Each axis of a desktop mill is moved by a motor that turns a rope drum through gears, and this bracket holds them together. Along the drum's axis, measure from the motor's mounting face. The motor is a NEMA 17, 42.3 mm square and 34 mm long, with a 22 mm pilot and M3 holes on a 31 mm square. It lies beside the drum shaft, 30 mm between axes. The shaft runs in two flanged bearings 12 mm outside and 4 mm wide. Ropes pull on the drum 41 mm behind the face, with up to 210 N. The machine offers a flat surface 29 mm from the drum's axis, with three M3 screws coming through it. These are 22, 13 and 20 mm behind the face, and 2 mm beyond the drum's axis, 45 mm and 38 mm toward the motor. With three per machine, 6,000 are needed yearly.

Gear mesh depends on the 30 mm between the axes, so the motor and one bearing belong in the same face. I fold a channel from 3 mm DC01 steel, laser cut and zinc plated. The large cheek carries the motor and the first bearing, and the small cheek carries the second.

The ropes pull beyond the small cheek, whose outer face is 31 mm behind the motor's. The bearings sit 31.8 mm apart, so the nearer one sees 210 × 42.8 / 31.8 = 283 N. Moving the cheek closer to the motor's face would raise that.

Bending can't hold two holes in line. Both 12.02 mm seats are therefore reamed in line after folding, and the 22 mm pilot seat is reamed as well.

The motor is longer than the gap between the cheeks, so the small cheek stops 0.35 mm short of its side. The web's three holes are tapped M3 in the full 3 mm, which saves nuts where a hand can't reach. The one 22 mm behind the face has its edge only 1.5 mm from the small cheek's bend, which would pull it out of round, so it is left out of the laser cutting, and drilled and tapped after folding.

The model, in FreeCAD:

```python
"""Drive bracket. A channel: the large cheek carries the motor and one bearing, the small one the other."""

import FreeCAD as App
import Part
from FreeCAD import Vector

CLEAR = {2: 2.4, 2.2: 2.6, 2.9: 3.4, 3: 3.4, 4: 4.5, 5: 5.5}  # clearance holes by screw
MODULE = 0.5
PINION_TEETH = 20
WHEEL_TEETH = 100
CENTRES = MODULE * (PINION_TEETH + WHEEL_TEETH) / 2
DRIVE_T = 3
DRIVE_REACH = 29
CHEEK_Z = -31
DRIVE_SCREWS = [(2, -22), (-45, -13), (-38, -20)]  # y, z on the bracket's web
MOTOR_SIDE = 42.3
MOTOR_PILOT = 22
MOTOR_HOLES = [(x, y) for x in (-15.5, 15.5) for y in (-15.5, 15.5)]  # NEMA 17
FLANGED_D = 12
FLANGED_SEAT = FLANGED_D + 0.02
SEAT_LEAD_IN = 0.3
X, Z = Vector(1, 0, 0), Vector(0, 0, 1)


def outline(points):
    corners = [Vector(x, y, 0) for x, y in points]
    return Part.Face(Part.makePolygon(corners + corners[:1]))


def folded(points, t):
    """The section, in x and z, of a sheet with one square bend. Its outer face runs through the points; the inner radius is t."""
    start, corner, end = [Vector(x, 0, z) for x, z in points]
    u, v = (start - corner).normalize(), (end - corner).normalize()
    centre, middle = corner + (u + v) * (2 * t), (u + v).normalize()
    outer = [centre - v * (2 * t), centre - middle * (2 * t), centre - u * (2 * t)]
    inner = [centre - u * t, centre - middle * t, centre - v * t]
    return Part.Face(Part.Wire([
        Part.makeLine(start, outer[0]),
        Part.Arc(*outer).toShape(),
        Part.makeLine(outer[2], end),
        Part.makeLine(end, end + u * t),
        Part.makeLine(end + u * t, inner[0]),
        Part.Arc(*inner).toShape(),
        Part.makeLine(inner[2], start + v * t),
        Part.makeLine(start + v * t, start),
    ]))


def along_y(face, y0, y1):
    """Extrudes a face in x and z."""
    return face.translated(Vector(0, y0, 0)).extrude(Vector(0, y1 - y0, 0))


def along_z(face, z0, z1):
    """Extrudes a face in x and y."""
    return face.translated(Vector(0, 0, z0)).extrude(Vector(0, 0, z1 - z0))


def holes(points, direction, d, deep):
    return [Part.makeCylinder(d / 2, deep, Vector(*p), direction) for p in points]


t, web, back = DRIVE_T, -DRIVE_REACH, -CENTRES - MOTOR_SIDE / 2
near = MOTOR_SIDE / 2 - CENTRES + 0.35

bracket = along_y(folded([(web + 8, t), (web, t), (web, CHEEK_Z + 2 * t)], t), back, 12)
bracket = bracket.multiFuse([
    along_y(folded([(web, CHEEK_Z + 8), (web, CHEEK_Z), (10, CHEEK_Z)], t), near, 12),
    along_z(outline([(web + 6, back), (MOTOR_SIDE / 2, back), (MOTOR_SIDE / 2, near), (8, 12), (web + 6, 12)]), 0, t),
]).removeSplitter()

cuts = holes([(0, 0, CHEEK_Z)], Z, FLANGED_SEAT, t - CHEEK_Z)
for face, inward in ((t, -Z), (CHEEK_Z, Z)):
    cuts.append(Part.makeCone(FLANGED_SEAT / 2 + SEAT_LEAD_IN, FLANGED_SEAT / 2, SEAT_LEAD_IN, Vector(0, 0, face), inward))
cuts += holes([(0, -CENTRES, 0)], Z, MOTOR_PILOT, t)
cuts += holes([(x, y - CENTRES, 0) for x, y in MOTOR_HOLES], Z, CLEAR[3], t)
cuts += holes([(web, y, z) for y, z in DRIVE_SCREWS], X, 3, t)

result = bracket.cut(cuts).removeSplitter()
Part.show(result)
```
